A centrifuge spins twelve tubes at 4,000 rpm. Each tube stands in a loose plastic sleeve, and this part carries the sleeves. Datum: spin axis, top face of the hub's flange; mm.

- Hub: flange 56 across, spigot 20.03 across and 6 high, four M4 screws on a 38 mm circle. A clamp disc, 56 across and 2 thick, lies on top, flush with the spigot's end.
- Sleeves: every 30 degrees, tilted 40 degrees with their closed ends outward. Each axis passes through radius 56.6, height 12.0.
- Each sleeve has a neck 23.3 across and 12 long, under a 25 mm collar with a 45 degree underside. It must drop in and lift out by hand.
- At speed each sleeve, with a full 20 mL plastic tube in it, pulls outward with about 520 N and tries to tilt outward.
- The part must lift out through a 148 mm opening.
- Keep stress under a third of yield.
- Broken samples may wet it.
- 4,000 are needed a year.

Runout matters most, so the part is turned: rim, dish and bore in one chucking. The twelve places are then drilled, reamed and countersunk on an indexer. It is anodised against wet samples and balanced together with its hub.

The floor is 4 mm thick, which fills the spigot's height under the clamp disc. Around it rises a 40 degree cone, square to the sleeves, so each collar seats all round in a 45 degree countersink.

The cone is 12.7 mm thick. On the outer side, where a tilting sleeve presses, the hole still guides the neck over about 7 mm before it breaks out through the rim. Holes are 23.5 mm, 0.2 mm over the neck, so sleeves move freely.

About 3 mm of metal remains between neighbouring countersinks at the surface, and about 6 mm between the holes below them. I estimate a peak of 150 MPa there and around the holes. A third of 7075-T6's yield is about 168 MPa, while 6061-T6 would allow only about 92.

The outside is 141 mm across, 3.5 mm clear of the opening all round.

The model, in CadQuery:

```python
"""Rotor. The spin axis is the z axis; the top face of the hub's flange lies at z = 181."""

from math import cos, radians, sin, tan
import cadquery as cq

PLACES = 12
TUBE_ANGLE = 40
ROTOR_Z, ROTOR_T, ROTOR_BEND, FLAT_R, HOLE_AT = 181, 4, 4, 47, 12.5
RIM_R, RIM_LAND = 69, 1.5
ROTOR_R, RIM_FLARE = 70.5, 6  # it widens under the rim, and still lifts out through the 148 mm opening
RIM_H, HOLE_D, SEAT_D = 14, 23.5, 24.5  # the thick cone guides each sleeve's neck, and a countersink seats its collar
SPIGOT_D = 20
HUB_PCD = 38
FLAT_Z = ROTOR_Z + ROTOR_T
ROTOR_TOP = FLAT_Z + (RIM_R - RIM_LAND - FLAT_R) * tan(radians(TUBE_ANGLE))
ROTOR_FOOT = ROTOR_R - (ROTOR_TOP - RIM_H - ROTOR_Z) / tan(radians(TUBE_ANGLE))


def polar(r, angle):
    return r * cos(radians(angle)), r * sin(radians(angle))


HUB_SCREWS = [polar(HUB_PCD / 2, a) for a in (0, 90, 180, 270)]
HOLE_R, HOLE_RISE = polar(HOLE_AT, TUBE_ANGLE)

r, seat, bore = HOLE_D / 2, SEAT_D / 2, SPIGOT_D / 2

# the bend between flat and cone starts and ends this far from their corner
bend = ROTOR_BEND * tan(radians(TUBE_ANGLE / 2))
bend_r, bend_rise = polar(bend, TUBE_ANGLE)

rotor = (
    cq.Workplane("XZ")
    .moveTo(bore, ROTOR_Z)
    .lineTo(ROTOR_FOOT, ROTOR_Z)
    .lineTo(ROTOR_R, ROTOR_TOP - RIM_H)
    .lineTo(ROTOR_R, ROTOR_TOP - RIM_FLARE)
    .lineTo(RIM_R, ROTOR_TOP)
    .lineTo(RIM_R - RIM_LAND, ROTOR_TOP)
    .lineTo(FLAT_R + bend_r, FLAT_Z + bend_rise)
    .tangentArcPoint((FLAT_R - bend, FLAT_Z), relative=False)
    .lineTo(bore, FLAT_Z)
    .close()
    .revolve(360, (0, 0, 0), (0, 1, 0))
)

# a sleeve's hole and its countersink, square to the cone
hole = (
    cq.Workplane("XZ")
    .polyline([(0, -RIM_H), (r, -RIM_H), (r, r - seat), (seat + 2, 2), (0, 2)])
    .close()
    .revolve(360, (0, 0, 0), (0, 1, 0))
    .rotate((0, 0, 0), (0, 1, 0), -TUBE_ANGLE)
    .translate((FLAT_R + HOLE_R, 0, FLAT_Z + HOLE_RISE))
)
for k in range(PLACES):
    rotor = rotor.cut(hole.rotate((0, 0, 0), (0, 0, 1), k * 360 / PLACES))

screws = (
    cq.Workplane("XY", origin=(0, 0, ROTOR_Z))
    .pushPoints(HUB_SCREWS)
    .circle(2.25)
    .extrude(1.5 * ROTOR_T, both=True)
)

result = rotor.cut(screws)
```
